A rigid feed rod and a vacuum capacitor stand on separate supports in an RF matching box. This part joins them electrically, and must give enough that tolerances and heat growth don't load either one.

- Datum: the M6 threaded hole in the middle of the capacitor's front end. A 1.5 mm copper strap already lies on that end; the part goes on the strap's front face.
- The rod's end face, 10 mm across, looks back towards the capacitor, 40 mm in front of the strap's face. Its M6 hole is 32 mm to the left of the datum and 24 mm below it.
- Current is 6.3 A rms at 13.56 MHz, at about 450 V peak to earth.
- An earthed shelf lies 25 mm below the rod's axis.
- The joints are opened for service and retightened about once a year.
- Air inside the box is dry and moving.
- Needed: 300 a year.

The link has to be limp for movement yet good for RF. These don't conflict: at 13.56 MHz the current keeps to about 0.02 mm of the surface, so thick copper carries no more than thin. Sheet of 0.5 mm is used. Stiffness goes with the cube of thickness, so 1.5 mm sheet would be 27 times as stiff.

The two holes are √(32² + 24²) = 40 mm apart across the axis and their faces 40 mm apart along it. The sheet is therefore bent into a Z, with the upright web midway between the holes. Movement along the rod bends the two flat ends, and movement in the line of the holes bends the web.

The strip is 24 mm wide, which leaves 3 mm all round an 18 mm washer. At the capacitor such a washer spreads the screw's load on the thin sheet. At the rod only the 10 mm end face backs the sheet, so the load stays on a ring of π/4 × (10² − 6.6²) = 44 mm². The end corners have an 8 mm radius, and the lowest one clears the shelf by about 11 mm.

It is laser-cut, bent and silver-plated, so that the laps keep a low resistance.

CAD program (OpenSCAD, mm):

```openscad
// Feed link. Origin: on the datum hole's axis, at the strap's front face.
// +x runs to the rod's hole, +z points forward, away from the capacitor.

$fn = 96;

INPUT_X = 44;
INPUT_Z = 196;
DRIVE_X = 76;
LOAD_Z = 220;
CLEAR_M6 = 6.6;
STRAP_RIM = 12;
LINK_T = 0.5;
LINK_RISE = 40;
CORNER_R = 8;

reach = norm([INPUT_X - DRIVE_X, INPUT_Z - LOAD_Z]);
eps = 0.01;

function arc(centre, r, from, to, steps = 24) =
    [for (i = [0 : steps])
        let (a = from + (to - from) * i / steps)
        centre + r * [cos(a), sin(a)]];

// Z-shaped sheet, bent at an inside radius of one thickness
module folded(x0, x1, bend_x, rise, width, t) {
    inner = t;
    outer = 2 * t;
    low_bend = [bend_x + t / 2 - outer, outer];
    high_bend = [bend_x - t / 2 + outer, rise - outer];

    rotate([90, 0, 0])
        linear_extrude(width, center = true)
            polygon(concat(
                [[x0, 0]],
                arc(low_bend, outer, -90, 0),
                arc(high_bend, inner, 180, 90),
                [[x1, rise - t], [x1, rise]],
                arc(high_bend, outer, 90, 180),
                arc(low_bend, inner, 0, -90),
                [[x0, t]]
            ));
}

// Outline seen along the screws, with rounded corners and a screw hole in each lap
module outline() {
    difference() {
        hull()
            for (x = [-STRAP_RIM + CORNER_R, reach + STRAP_RIM - CORNER_R],
                 y = [-1, 1] * (STRAP_RIM - CORNER_R))
                translate([x, y]) circle(CORNER_R);
        for (x = [0, reach])
            translate([x, 0]) circle(d = CLEAR_M6);
    }
}

module link() {
    intersection() {
        folded(-STRAP_RIM - eps, reach + STRAP_RIM + eps, reach / 2,
               LINK_RISE, 2 * STRAP_RIM + 2 * eps, LINK_T);
        translate([0, 0, -1])
            linear_extrude(LINK_RISE + 2) outline();
    }
}

link();
```
